A servo on top of a drone's arm sets the pitch of one rotor. Design its bracket. Measure from the arm's top on its centreline, in the plane where the servo's ears rest; x points to the rotor.

- Servo: case 35 x 15 mm, passing 7 mm forward of the plane. The output axis is on the centreline at height 14. The case spans y = -8 to 27.
- Its ears lie behind the plane and take M2.5 studs at y = -11.75 and 30.75, height 14.
- Arm: flat top 28 mm wide, with M2.5 threads below its thin wall at x = -6.5, y = ±9.7.
- A cable grommet of 15 mm diameter is centred at x = -17.5.
- A cover leaves room from y = -17 to 36, up to height 23.
- A stalled servo pushes 150 N up or down at x = 24.5.
- 120 a year.

The stalled servo decides this part. Its 150 N acts well forward of the screws and tries to tip the bracket, so the foot runs back under the servo.

It is an angle milled from 6061-T6: from above, then faced underneath and tapped for the studs in a jig. The foot is 3 mm thick. Across the screw holes 21.7 mm of width remains, so the stress is 150 N x 31 mm / 32.6 mm³ = 143 MPa, under the yield of about 240 MPa.

The upright is 4 mm thick, enough for M2.5 threads without nuts. It is an open fork with a gap of 35.6 mm, so the servo slides in from behind and rests its ears on both prongs. The fork's floor is at height 6, half a millimetre below the case.

The foot's rear edge is cut out round the grommet with 0.5 mm to spare. At 50 mm wide and 21 mm high, the bracket fits under the cover.

The model, in CadQuery:

```python
"""Servo bracket. Its origin is on the tube's top, under the face that the servo bears on."""

import math

import cadquery as cq

ROTOR_R = 350  # centre to rotor axis
ARM_Z = 97
CLEAR = {2: 2.4, 2.2: 2.6, 2.5: 2.9, 3: 3.4}  # clearance holes by screw size
TUBE = 28
TUBE_TOP = ARM_Z + TUBE / 2
SERVO_PORT_X = 295
SERVO_GROMMET = (12, 9, 15)
FOOT_HOLES = [(-44, -9.7), (-44, 9.7)]
SERVO_Z = 125
SERVO_L = 35
SERVO_W = 15
SERVO_AXIS = 8
SERVO_PITCH = 42.5
SERVO_Y = SERVO_L / 2 - SERVO_AXIS  # middle of the case
SERVO_X = -37.5
BRACKET_T, BRACKET_FOOT, BRACKET_FOOT_T, BRACKET_W, BRACKET_TOP = 4, 15.5, 3, 50, 132
FORK_GAP, FORK_FLOOR = SERVO_L + 0.6, SERVO_Z - SERVO_W / 2 - 0.5  # where the servo lies in its bracket
SERVO_HOLES = [(SERVO_Y + side * SERVO_PITCH / 2, SERVO_Z) for side in (-1, 1)]
FILLET = 3.2  # inner corners between foot and wall


def block(x, y, z):
    """A box between pairs of limits."""
    return cq.Workplane("XY").box(x[1] - x[0], y[1] - y[0], z[1] - z[0], centered=False).translate((x[0], y[0], z[0]))


top = BRACKET_TOP - TUBE_TOP
y_min, y_max = SERVO_Y - BRACKET_W / 2, SERVO_Y + BRACKET_W / 2
foot_y = (TUBE - 0.5) / 2

# the wall ends close to the foot on the low side, so the fillet there runs out at the wall's corner
step = -foot_y - y_min
runout = math.sqrt(FILLET**2 - (FILLET - step) ** 2)

foot = (
    cq.Workplane("XY")
    .moveTo(BRACKET_T, y_min)
    .lineTo(BRACKET_T, y_max)
    .lineTo(0, y_max)
    .lineTo(0, foot_y + FILLET)
    .tangentArcPoint((-FILLET, foot_y), relative=False)
    .lineTo(-BRACKET_FOOT, foot_y)
    .lineTo(-BRACKET_FOOT, -foot_y)
    .lineTo(-runout, -foot_y)
    .tangentArcPoint((0, y_min), relative=False)
    .close()
    .extrude(BRACKET_FOOT_T)
)
grommet = (
    cq.Workplane("XY")
    .center(SERVO_PORT_X - ROTOR_R - SERVO_X, 0)
    .circle(SERVO_GROMMET[2] / 2 + 0.5)
    .extrude(BRACKET_FOOT_T)
)
foot_bores = (
    cq.Workplane("XY")
    .pushPoints([(x - SERVO_X, y) for x, y in FOOT_HOLES])
    .circle(CLEAR[2.5] / 2)
    .extrude(BRACKET_FOOT_T)
)
servo_bores = (
    cq.Workplane("YZ")  # points are (y, z)
    .pushPoints([(y, z - TUBE_TOP) for y, z in SERVO_HOLES])
    .circle(2.5 / 2)
    .extrude(BRACKET_T)
)

bracket = (
    block((0, BRACKET_T), (y_min, y_max), (0, top))
    .union(foot)
    .cut(grommet)
    .cut(block((0, BRACKET_T), (SERVO_Y - FORK_GAP / 2, SERVO_Y + FORK_GAP / 2), (FORK_FLOOR - TUBE_TOP, top)))
    .cut(servo_bores)
    .cut(foot_bores)
)

result = bracket
```
